On a grinder stand's vise, this piece carries the thread that the clamping screw runs in. Take the table's surface as height zero, midway between two M5 tapped holes that lie 32 mm apart, crosswise to the screw. The screw is M10 x 1.5 with its axis 13 mm above the table. It pushes work away from the block with up to 1,250 N, so the block is thrust toward the table's front edge. The flat of the table ends 5.4 mm in front of the line of the M5 holes. The knob's hub, about 24 mm across, stops against the block's front, and the jaw stops against its back, so nothing may stand proud there. The M5 screws are fitted from above. Grinding dust falls on it. We need 20,000 a year.

The thrust acts 13 mm up and tips the block about the table's edge, 5.4 mm from the screws. They pull 1,250 x 13 / 5.4 = 3,000 N together, 1,500 N each, which M5 screws carry easily.

I make it a die casting in aluminium A380: at 20,000 a year one shot gives the lugs, countersinks and cored holes, and only the bore is drilled and tapped afterwards. The block is 46 mm wide and 15 mm thick at its foot, with 3 degrees of draft, so about 13.6 mm of thread engages, nine turns. A 10 mm outside radius leaves 5 mm of metal over the thread. The lugs are 11 mm high with countersinks, so the screw heads lie flush. A gap 17 mm wide and 4 mm high under the bore takes out the thick place between the lugs and leaves 4 mm below the thread.

CAD program (CadQuery, mm):

```python
"""Nut block."""

from math import asin, cos, radians, sin, tan
import cadquery as cq

TOP = 20
M5_HOLE = 5.5
CORE_DRAFT = 2
SCREW_Z = TOP + 13
SCREW_D = 10
BLOCK_L = 15
BLOCK_W = 46
BLOCK_LUG_H = 11
BLOCK_R = 10
BLOCK_DRAFT = 3
BLOCK_PITCH, BLOCK_GAP_W, BLOCK_GAP_H = 32, 17, 4


def at_screws(tool):
    """A tool at each of the two screws."""
    return cq.Workplane("XY").rarray(1, BLOCK_PITCH, 1, 2).eachpoint(tool)


def block_body():
    """The nut block's outside, with countersinks for ISO 10642 M5 heads."""
    z = SCREW_Z - TOP
    # The flanks are tangent to the round top and lean in by this angle.
    lean = asin(1 / (2 * z))
    y_top, z_top = BLOCK_R * cos(lean), z + BLOCK_R * sin(lean)
    y_foot = y_top + (z_top - BLOCK_LUG_H) * tan(lean)
    end = (
        cq.Workplane("YZ")
        .moveTo(-BLOCK_W, -BLOCK_LUG_H)
        .lineTo(BLOCK_W, -BLOCK_LUG_H)
        .lineTo(BLOCK_W, BLOCK_LUG_H)
        .lineTo(y_foot, BLOCK_LUG_H)
        .lineTo(y_top, z_top)
        .threePointArc((0, z + BLOCK_R), (-y_top, z_top))
        .lineTo(-y_foot, BLOCK_LUG_H)
        .lineTo(-BLOCK_W, BLOCK_LUG_H)
        .close()
        .extrude(BLOCK_L, both=True)
    )
    outline = cq.Sketch().rect(BLOCK_L, BLOCK_W).vertices().fillet(1.5)
    countersink = cq.Solid.makeCone(
        11.2 / 2 - 3.1, 11.2 / 2, 3.1, cq.Vector(0, 0, BLOCK_LUG_H - 3.1)
    )
    return (
        cq.Workplane("XY")
        .placeSketch(outline)
        .extrude(z + BLOCK_R + 1, taper=BLOCK_DRAFT)
        .intersect(end)
        .cut(at_screws(countersink))
    )


def block_gap():
    """The gap under the bore."""
    a = BLOCK_GAP_W / 2
    return (
        cq.Workplane("YZ")
        .polyline([(-a, 0), (a, 0), (a - 0.5, BLOCK_GAP_H), (0.5 - a, BLOCK_GAP_H)])
        .close()
        .extrude(BLOCK_L, both=True)
        .edges("|X and >Z")
        .fillet(1.5)
    )


def screw_holes():
    """The drafted screw holes."""
    r = (M5_HOLE + 0.6) / 2
    return at_screws(
        cq.Solid.makeCone(r, r - BLOCK_LUG_H * tan(radians(CORE_DRAFT)), BLOCK_LUG_H)
    )


bore = (
    cq.Workplane("YZ", origin=(0, 0, SCREW_Z - TOP))
    .circle(SCREW_D / 2)
    .extrude(BLOCK_L, both=True)
)

result = block_body().cut(block_gap()).cut(screw_holes()).cut(bore)
```
